In a breaker's lock, this part passes the handle's push to the contact carrier. It turns 24° from OFF to ON, and about 3° further on the way as the handle's link passes dead centre, on a 2 mm pin, in 3.6 mm between carrier (left) and trip lever (right).

Positions in mm behind and above the pin, breaker ON:
- (-7.8, 7.8): a pressed-in, knurled 1.6 mm pin carries a latch on the right, 1.2 mm thick and 4.7 mm wide. Stop the latch 11° before and 56° beyond its locked position. A 1.4 mm link wire, 4.2 mm from that pin, stands 1.1 mm out of the latch's left side and thrusts with 20 N.
- (8.2, 8.8): a spring, 2.2 mm inside and centred 1.5 mm to the right of the carrier's face, pushes up with 24 N.
- (3.2, 6.2): a 3 mm round must stop arms of both carrier and trip lever, and hold a spring's leg.
- (-8.8, -9.2): a 2.4 mm case peg stops the part at OFF.
- A window 22 ahead and 4.4 below must show red when ON. Stay within radius 18 there: the carrier's green flag sweeps outside it.

Sizes must hold in damp air, near arcs. 200,000 a year.

Nine neighbours meet here at different depths, which suits one precision moulding. PBT with 30% glass takes up hardly any water, so the lock's sizes hold, and the V0 grade suits the arc nearby.

The web is 1.6 mm thick. The hub is 3.4 mm long, to keep the plate square on its pin. The latch's pin sits in 2.6 mm of plastic: 20 / (1.6 × 2.6) gives about 5 MPa on average. The latch's middle lies 0.7 mm outside the plastic, 2 mm from the middle of the hole, so the pressure at the hole's mouth is higher: 4.8 × (1 + 6 × 2 / 2.6) gives about 27 MPa. This PBT breaks only above 100 MPa, so the hole holds. Two pegs limit the latch's swing.

The link's wire end would foul the web, so it runs in a curved groove 2.1 mm wide. A 1.25 mm floor under the groove keeps the web joined up.

One 3 mm post passes through to both sides, where it stops the carrier and the trip lever and holds the spring's leg. The pad for the 24 N spring has a 2 mm spigot and is tied to this post by a rib.

The front arm rests on the case's peg at OFF and ends in a curved blade at radius 16 mm. Moulding the part in red makes the blade the ON sign without paint.

The part in build123d (millimetres):

```python
"""Plate, lying on its side as at ON: X to the rear, Y up, Z to the right, with the pin along Z through the origin. Turns on the main pivot. Its pad drives the carrier through the contact spring; its post stops the carrier and the trip lever."""

from build123d import *

DRAFT = 0.6
PLAY = 0.1
PIN_D = 2
PLATE_OPEN = 24
CARRIER_OPEN = 18
LATCHED = 11
LATCH_SWING = 67
CARRIER_Z = (-3.5, -0.9)
PLATE_Z = (1, 2.6)
LEVER_Z = (2.7, 4.3)
HUBS_Z = (-5.2, 6)
POST_R, POST_ANGLE, POST_D, LATCH_PIN_D = 7, 63, 3, 1.6
PROP_R = 7.8
EYE_R = 4.2
LATCH_HALF = 2.35
LINK_LEGS = (5.8, 4.2)
FLAG_ANGLE = 192
CUT = Mode.SUBTRACT


def turned(point, angle):
    return Vector(point).rotate(Axis.Z, angle)


def polar(radius, angle):
    return turned((radius, 0), angle)


LATCH_PIN = Vector(-PROP_R, PROP_R)
POST = polar(POST_R, POST_ANGLE)
BLOCK_TOP = 2.6
CONTACT_SEAT = Vector(7.2, BLOCK_TOP, 0.6)
CONTACT_SPRING = 0.6, 3.4, 5.5, 8.5, 7  # wire, outside, active coils, free length, length at OFF


def outline(*corners):
    """A polygon; a third number rounds that corner."""
    with BuildSketch() as sketch:
        Polygon(*[tuple(c)[:2] for c in corners], align=None)
        for x, y, radius in (c for c in corners if isinstance(c, tuple) and len(c) == 3):
            fillet(sketch.vertices().sort_by_distance((x, y))[0], radius)
    return sketch.sketch


def disc(diameter, at=(0, 0)):
    with BuildSketch() as sketch, Locations(at):
        Circle(diameter / 2)
    return sketch.sketch


def band(width, *points):
    """A round-ended rib or arm along the points."""
    with BuildSketch() as sketch:
        for a, b in zip(map(Vector, points), map(Vector, points[1:])):
            SlotCenterPoint((a + b) / 2, b, width)
    return sketch.sketch


def sector(radius, thickness, middle, span):
    with BuildSketch() as sketch:
        Circle(radius)
        Circle(radius - thickness, mode=CUT)
        add(outline((0, 0), polar(2 * radius, middle - span / 2), polar(2 * radius, middle + span / 2)), mode=Mode.INTERSECT)
    return sketch.sketch


def prism(sketch, z0, z1, taper=0):
    """A sketch extruded from z0 to z1; with a taper it narrows on the way."""
    solid = Solid.extrude(Pos(Z=z0) * sketch.face(), (0, 0, z1 - z0))
    return solid.draft(solid.faces().filter_by(Plane.XY, reverse=True), Plane((0, 0, z0), z_dir=(0, 0, z1 - z0)), taper) if taper else solid


def slab(sketch, z0, z1, taper=0, mode=Mode.ADD):
    add(prism(sketch, z0, z1, taper), mode=mode)


PAD = Rot(Z=CARRIER_OPEN - PLATE_OPEN) * Pos(CONTACT_SEAT.X, CONTACT_SEAT.Y + CONTACT_SPRING[4])
FAN, FAN_TOP = Pos(LATCH_PIN) * sector(EYE_R + 2.2, EYE_R + 1, -70, 116), LINK_LEGS[0] - LINK_LEGS[1] - 0.35  # the floor under the link's leg

middle, latch_stop = sum(PLATE_Z) / 2, LATCH_PIN + turned((LATCH_HALF + 0.92, -4), LATCH_SWING - LATCHED)
latch_rest = LATCH_PIN + turned((-LATCH_HALF - 0.72, -5.7), -LATCHED)  # places the latch's eye for the link
with BuildPart() as part:
    for arm in (band(4.4, (0, 0), LATCH_PIN), band(3.1, (0, 0), POST), band(4, POST - (1, 0), LATCH_PIN), outline((0, 0), POST, LATCH_PIN), disc(2.8, latch_stop),
                band(2.2, LATCH_PIN, polar(10.5, FLAG_ANGLE), polar(14.7, FLAG_ANGLE)), band(1.6, latch_rest, latch_rest + (2.4, -1.2)),
                PAD * outline((-7.5, -3.2), (-3.3, -3.2), (-2.2, 0.1, 0.4), (1, 0.1), (1, 1.6), (-3, 3, 2), (-6, 2, 3))):
        slab(arm, *PLATE_Z)
    slab(disc(5.2), middle, PLATE_Z[1])
    slab(disc(5.2), middle, CARRIER_Z[1] + PLAY, DRAFT)
    with Locations(PAD * Pos(0, -0.4, CONTACT_SEAT.Z)):
        Cone(1, 0.7, 1, rotation=(90, 0, 0))
    slab(disc(4, LATCH_PIN) + FAN + band(2, LATCH_PIN, polar(10.5, FLAG_ANGLE)), FAN_TOP, 0)
    slab(Pos(LATCH_PIN) * sector(EYE_R + 1.05, 2.1, -75, 110), FAN_TOP, PLATE_Z[1], mode=CUT)  # the link's leg swings in this groove
    for peg in (disc(1.8, latch_stop), disc(1.4, latch_rest)):
        slab(peg, PLATE_Z[1], LEVER_Z[1])
    slab(PAD * band(1.5, (-4.2, -3.4), (-3.1, 0.84), (-1.2, 0.84)), middle, -0.7)  # ties the pad to the post
    for post_end, pad_end, blade_end in ((-3, -1, -0.7), (5.8, PLATE_Z[1], 4.2)):
        slab(PAD * band(1.7, (-1.4, 0.84), (1.2, 0.84)), middle, pad_end, DRAFT)
        slab(disc(POST_D + 0.04, POST), middle, post_end, DRAFT)
        slab(sector(16, 1.1, FLAG_ANGLE + 1, 16), middle, blade_end)  # shows when the carrier's flag has left the window
    slab(disc(PIN_D + 0.15), *HUBS_Z, mode=CUT)
    slab(disc(LATCH_PIN_D - 0.015, LATCH_PIN), 0, PLATE_Z[1], mode=CUT)  # the pin is knurled

result = part.part
```
